A toy's drive sits in a narrow tub that is open on one side. This piece closes it, behind a dummy track that is screwed on over it.

Datum: u forward-to-back, v up from the floor, w across. The tub's edge is at w = −15.2.
- The opening follows a belt line round three circles at (−30, 17), (8, 17) and (4.5, 39), with radii of 12.8, 12.8 and 10.2 mm.
- Two bearing tubes of 4.5 mm pass out at (9, 13.5) and (−22, 8), and need support. Their shoulders, 5.7 mm across, stand at w = −13.5.
- Two screw bosses of 4.2 mm pass out at (−30, 17) and (4.5, 39). Round each, a screw well of the track, 7.2 mm across, ends at w = −15.3; the track's rim lies outside the opening.
- A motor housing, about 23 × 18 mm, passes out at (−15, 26). Its leads rise from there to the tub's roof.
- Two loose steel weights, 8 mm across and 10 g each, lie along w at (−36.5, 21.1) and (−35.3, 11.5), with their ends at w = −13.5. They must not rattle out.
- One per toy, 100,000 a year.

The track outside and the tubes' shoulders inside already hold a plate in place, so this one needs no screws. It is a flat ABS moulding, 1.6 mm thick and flush with the tub's edge, which leaves 0.1 mm to the shoulders. Round the rim it has about 0.1 mm of gap.

The tubes run through 4.7 mm holes, so the cover steadies the outer ends of both axles' bearings. The screw bosses pass through 4.45 mm holes.

The weights stop 0.1 mm short of the plate. Round each, a collar 2 mm high with an 8.2 mm bore holds its end sideways. The two collars run into each other, as the weights are under 10 mm apart.

The motor needs a large opening. I extend it to the top edge, so the leads can be laid in from the side and need no threading. All features rise from one face, so the mould is a simple one.

The model, in CadQuery:

```python
"""Base cover. It shuts the tub behind the right track, and carries the ends of the axles' tubes, the track's bosses and the weights."""

import math
import cadquery as cq

WALL = 1.7
BOSS = 4.2
PLAY = 0.2
HUBS = [(-30, 17, 14.4), (8, 17, 14.4), (4.5, 39, 11.8)]
TRACK_SCREWS = [HUBS[0][:2], HUBS[2][:2]]  # the tub's bosses for them pass through the cover
BASE_HALF = 15.2
COVER = 1.6
WEIGHT_D = 8
WEIGHT_ORBIT = 7.7
WEIGHT_ANGLES = (148, 226)
MOTOR_AT, AXLE_AT, IDLER_AT = (-15, 26), (9, 13.5), (-22, 8)
MOTOR_D = 20.1
MOTOR_FLATS = 15.1
TUBE_D = 4.5


def step(point, length, angle):
    return point[0] + length * math.cos(math.radians(angle)), point[1] + length * math.sin(math.radians(angle))


WEIGHTS = [step(HUBS[0], WEIGHT_ORBIT, angle) for angle in WEIGHT_ANGLES]


def belt_line(z, circles, grow=0):
    """The outline that a belt takes round circles (u, v, radius), listed anticlockwise."""
    ways = [math.atan2(b[1] - a[1], b[0] - a[0]) - math.acos((a[2] - b[2]) / math.dist(a[:2], b[:2])) for a, b in zip(circles, circles[1:] + circles[:1])]
    rim = lambda c, a: (c[0] + (c[2] + grow) * math.cos(a), c[1] + (c[2] + grow) * math.sin(a))
    line = cq.Workplane("XY", origin=(0, 0, z)).moveTo(*rim(circles[0], ways[-1]))
    for k, circle in enumerate(circles):
        start, turn = ways[k - 1], (ways[k] - ways[k - 1]) % math.tau
        if k:
            line = line.lineTo(*rim(circle, start))
        line = line.threePointArc(rim(circle, start + turn / 2), rim(circle, start + turn))
    return line.close()


def motor_outline(z, g):
    r, flat = MOTOR_D / 2 + g, MOTOR_FLATS / 2 + g
    corner = math.sqrt(r * r - flat * flat)
    return (
        cq.Workplane("XY", origin=(*MOTOR_AT, z))
        .moveTo(corner, -flat)
        .threePointArc((r, 0), (corner, flat))
        .lineTo(-corner, flat)
        .threePointArc((-r, 0), (-corner, -flat))
        .close()
    )


cover = (
    belt_line(-BASE_HALF, HUBS, -WALL)
    .extrude(COVER)
    # for the motor and its leads
    .cut(motor_outline(-BASE_HALF, 1.7).extrude(COVER))
    .moveTo(-25, 28).rect(25.5, 27, centered=False).cutBlind(COVER)
    .moveTo(-5, 42.4).rect(25, 12.6, centered=False).cutBlind(COVER)
    .pushPoints([AXLE_AT, IDLER_AT]).circle((TUBE_D + PLAY) / 2).cutBlind(COVER)
    .pushPoints(TRACK_SCREWS).circle((BOSS + PLAY + 0.05) / 2).cutBlind(COVER)
)

rims = cq.Workplane("XY", origin=(0, 0, COVER - BASE_HALF))
for weight in WEIGHTS:
    rims = rims.moveTo(*weight).circle(WEIGHT_D / 2 + 1.1).extrude(2)
rims = (
    rims.pushPoints(WEIGHTS)
    .circle((WEIGHT_D + PLAY) / 2)
    .cutBlind(2)
    .intersect(belt_line(COVER - BASE_HALF, HUBS, -WALL - 0.05).extrude(2))
)

result = cover.union(rims)
```
